Grip on a smooth indoor sumo ring comes from this part, which sits on an aluminium hub 26 across and 20 wide. Measured from the hub's inner face, a groove 25 across runs from 2 to 17.5; the robot's body is 18.3 from the axle, and the axle should stand about 16.5 above the ring. The wheel is driven with 0.03 N m in a steady push, the tyre has to come off by hand to reach a screw beneath it, and 600 are needed a year.

It has to grip the ring and the hub, yet peel off by hand, so nothing is glued. I choose silicone and make the bore 25, 1 under the hub. The 4 % stretch carries the torque; I estimate 0.065 N m for the loosest tyre, to be tested against the 0.03 needed.

An inner band 24 across fills the hub's groove with the same stretch and stops the tyre from creeping sideways. In the mould this band is an undercut, but the rubber stretches off the core. The two halves part in the middle of the tread.

The tread is moulded at 33. On the hub it grows to about √(33² - 25² + 26²) = 33.8, which leaves 1.4 to the body. At 19 wide it ends 1 short of the hub's outer face, and its edges are rounded by 0.8.

CAD program (CadQuery, mm):

```python
"""Tyre."""

import cadquery as cq

TYRE_D, TYRE_W, TYRE_EDGE_R = 33, 19, 0.8
HUB_D = 26
WAIST_D, WAIST_FROM, WAIST_TO = 25, 2, 17.5  # groove that keys the tyre
STRETCH = 1  # the tyre's bore is so much under the hub

bore, band, tread = (HUB_D - STRETCH) / 2, (WAIST_D - STRETCH) / 2, TYRE_D / 2
tyre = (
    cq.Workplane("XZ")
    .polyline([(bore, 0), (tread, 0), (tread, TYRE_W), (bore, TYRE_W), (bore, WAIST_TO), (band, WAIST_TO), (band, WAIST_FROM), (bore, WAIST_FROM)])
    .close()
    .revolve(360, (0, 0, 0), (0, 1, 0))
    .edges(cq.selectors.RadiusNthSelector(-1))
    .fillet(TYRE_EDGE_R)
)

result = tyre
```
